The rubber pad of a tube mixer needs a stiff disc behind it that presses into the drive by hand and pulls off for washing. Pulling must take less than 37 N, the mixer's weight, and the disc must not rattle at 3,000 rpm on a 4.5 mm circle.

Depths are from the socket's mouth. The socket is 15 mm across there and narrows 6° a side for 8 mm, with a flat 1.2 mm inside the cone. A 12.4 mm throat follows, then a ledge at 45° that opens to 15.6 mm at 10.9 mm depth. Below that the hole is only 12.3 mm across, and it ends at 12.3 mm depth.

The pad is moulded to stretch over an edge 72.4 mm across and 2 mm thick, and its lip reaches 2.5 mm under it. Outside the socket, a soft boot fills the space up to 0.1 mm below the mouth, out to 22 mm radius.

Someone may lean on it with 50 N, 32 mm off centre. Moulds may not have slides. 3,000 a year.

Snap fingers that are used at every wash want a tough, springy, slippery plastic, so the disc is injection moulded in acetal.

A flatted stub, 7.7 mm deep, wedges in the taper and takes out all play. Beside it two fingers reach 11.9 mm down. Each is 6 x 1.7 mm and 9.9 mm long to its bead, about 21 N/mm. The throat bends them 0.7 mm, which is 15 N each and about 1.8% strain. Pulling off then takes about 33 N; this is close to the limit and needs a test. Seated, they remain bent 0.3 mm on the 45° ledge and draw the stub down. Acetal creeps, so this pull will fade somewhat.

The beads are undercuts. A window through the disc above each one lets steel from the upper mould half form its flank, so no slide is needed.

The disc is 3 mm thick out to 31 mm radius for stiffness, and thins to 2 mm at the edge for the pad's lip.

The model, in CadQuery:

```python
"""Backing disc. Its origin is the socket's mouth. The flatted stub wedges in the socket's taper, and two preloaded fingers draw it down."""

import math
import cadquery as cq

CORE_DRAFT = 0.6
MOUTH_Z = 83.5
STEM_R = 10
SOCKET_R = 7.5
SOCKET_TAPER = 6
KEY = 1.2
TAPER_L, THROAT_R, CATCH_R, CATCH_DEPTH = 8, 6.2, 7.8, 10.9  # under the throat, a dovetail groove of 45 degrees is the catch
FINGER_W, FINGER_T, FINGER_L, BEAD, PRELOAD = 6, 1.7, 11.9, 0.7, 0.3  # a finger bends by BEAD in the throat and by PRELOAD when seated
DISC_Z, DISC_T, DISC_HUB = 84.7, 2, 1
PAD_R = 38
PAD_T = 1.8


def turned(*profile):
    """A solid round z from (radius, height) corners."""
    return cq.Workplane("XZ").polyline(profile).close().revolve(360, (0, 0, 0), (0, 1, 0))


def on_taper(depth, off=0):
    """Radius and height of a point on the taper that holds the head."""
    return SOCKET_R + off - depth * math.tan(math.radians(SOCKET_TAPER)), -depth


def keyed(*side):
    """A solid round z from the (radius, height) corners of its side, with a flat toward +x that follows them."""
    top, bottom = side[0][1], side[-1][1]
    flatted = (
        cq.Workplane("XZ")
        .polyline([(-STEM_R, top), *[(r - KEY, z) for r, z in side], (-STEM_R, bottom)])
        .close()
        .extrude(STEM_R, both=True)
    )
    return turned((0, top), *side, (0, bottom)).intersect(flatted)


def blade(width, y0, y1, z0, z1):
    """A drafted block from y0 to y1 that narrows from z0 to z1."""
    plane = cq.Plane((0, (y0 + y1) / 2, z0), (1, 0, 0), (0, 0, z1 - z0))
    return cq.Workplane(plane).rect(width, y1 - y0).extrude(abs(z1 - z0), taper=CORE_DRAFT)


def finger():
    """A snap finger toward +y, and the window through which steel forms its face and its bead's upper flank."""
    face, top = THROAT_R - 1, DISC_Z + DISC_T - MOUTH_Z
    crest = CATCH_R - THROAT_R - BEAD + PRELOAD - CATCH_DEPTH
    flank = turned((0, crest + 3), (THROAT_R - 3, crest + 3), (THROAT_R, crest), (0, crest))
    bead = turned((0, 1), (THROAT_R, 1), (THROAT_R, crest - 0.3), (THROAT_R - 1.2, -FINGER_L), (0, -FINGER_L))
    flank, bead = [s.rotate((0, 0, 0), (0, 0, 1), -90).translate((0, BEAD, 0)) for s in (flank, bead)]
    arm = blade(FINGER_W + 0.2, face - FINGER_T - 0.1, SOCKET_R, 1, -FINGER_L).intersect(bead)
    window = blade(FINGER_W + 0.4, face - 0.1, SOCKET_R, top, crest).cut(flank)
    return arm, window


rim = DISC_Z - MOUTH_Z
under, end = rim - DISC_HUB, TAPER_L - 0.3
arm, window = finger()
room = blade(FINGER_W + 2.6, 1, STEM_R, -end, under)  # room for the fingers, beside a web
pad = turned((0, under), (PAD_R - 7, under), (PAD_R - 5.5, rim), (PAD_R - PAD_T, rim), (PAD_R - PAD_T, rim + DISC_T), (0, rim + DISC_T))

result = (
    keyed(on_taper(-under, 0.01), on_taper(end - 0.4, 0.01), on_taper(end, -0.4))
    .cut(room)
    .cut(room.mirror("XZ"))
    .union(pad)
    .union(arm)
    .union(arm.mirror("XZ"))
    .cut(window)
    .cut(window.mirror("XZ"))
)
```
